Needed: a bearing block for the rocking arm that carries a robot's drive wheel. One stands on each side of the arm.

Datum: pin axis; x aft, z up.
- The 10 mm steel base plate has its top 21 mm below the axis.
- The pin's 16 mm journal runs in a bronze bush with a 20 mm seat, 19 mm long, and a 2 mm flange toward the arm.
- The arm rocks 1.5 degrees each way.
- The drive wheel, 200 mm across, turns just behind: its axis is 115 mm aft and 39 above, and it moves with the arm.
- A liner leaves 41 mm of height over the base plate.
- The robot's weight hangs on the pin, so the pin pushes the block upward: up to 2.5 kN with bumps and a side load.
- The block must come off from above for service.
- Make 800 a year.

The upward load tries to pull the block off the plate, and the wheel leaves no room for a screw behind the pin. Both M8 screws therefore stand ahead of it, at 22 and 43 mm, and go in from above with sunk heads.

The block is 68 mm long and runs to 53 mm ahead of the pin. It pries about that front edge, so the nearer screw sees 2,500 x 53 x 31 / (31² + 10²) = 3.9 kN, well within an M8.

Behind the pin it ends after 15 mm. At 38 mm of height its top corner then passes the wheel with about 2 mm to spare through the whole rocking.

It is 20 mm thick, so it covers the bush. 6061-T6 flat bar, 40 x 20, is sawn to length and milled down to 38, and the 20 mm seat and the screw holes are made on the mill. The bronze bush takes the wear, so the block needs no harder metal.

The part in build123d (millimetres):

```python
"""Pivot block. x = 0 is the pin's axis, but z = 0 is the block's underside, 21 below that axis."""

from functools import cache
from build123d import *

DOWN = (0, 0, -1)
RIGHT = (0, 1, 0)
AFT = (1, 0, 0)
CUT = Mode.SUBTRACT
FOOTED = (Align.CENTER, Align.CENTER, Align.MIN)
CLEAR = {3: 3.4, 4: 4.5, 5: 5.5, 6: 6.6, 8: 9, 10: 11, 12: 13.5}
CAP_HEAD = {3: 5.5, 4: 7, 5: 8.5, 6: 10, 8: 13, 10: 16, 12: 18}


def grid(xs, ys, zs):
    """All points of these coordinates; each is a number or several."""
    xs, ys, zs = (v if isinstance(v, (tuple, list, range)) else (v,) for v in (xs, ys, zs))
    return [(x, y, z) for x in xs for y in ys for z in zs]


def pm(value, about=0):
    return (about + value, about - value)


def facing(point, way):
    """The place of a part whose z points that way; its x stays as near to aft as it can."""
    z = Vector(way).normalized()
    x = Vector(AFT if abs(z.X) < 0.9 else RIGHT)
    return Plane(origin=point, x_dir=x - z * x.dot(z), z_dir=z).location


def block(x, y, z, mode=Mode.ADD):
    with Locations((sum(x) / 2, sum(y) / 2, sum(z) / 2)):
        Box(abs(x[1] - x[0]), abs(y[1] - y[0]), abs(z[1] - z[0]), mode=mode)


def rods(points, way, d, length, mode=Mode.ADD):
    with Locations(*[facing(p, way) for p in points]):
        Cylinder(d / 2, length, align=FOOTED, mode=mode)


def holes(points, way, d, depth):
    rods(points, way, d, depth, CUT)


def counterbored(points, way, d, depth):
    holes(points, way, CLEAR[d], depth)
    holes(points, way, CAP_HEAD[d] + 1, d + 0.5)


BELLY = 30
BASE_T = 10
FLOOR = BELLY + BASE_T  # top of the base plate
PIVOT_Z = 61
PIN_D = 20
BLOCK_T = 20
BLOCK_X, BLOCK_H, BLOCK_BORES = (-53, 15), 38, (-43, -22)  # from the pin; both screws stand ahead of it, clear of the wheel


@cache
def make_pivot_block():
    with BuildPart() as part:
        block(BLOCK_X, pm(BLOCK_T / 2), (0, BLOCK_H))
        holes([(0, -BLOCK_T / 2, PIVOT_Z - FLOOR)], RIGHT, PIN_D, BLOCK_T)
        counterbored(grid(BLOCK_BORES, 0, BLOCK_H), DOWN, 8, BLOCK_H)
    return part.part


result = make_pivot_block()
```
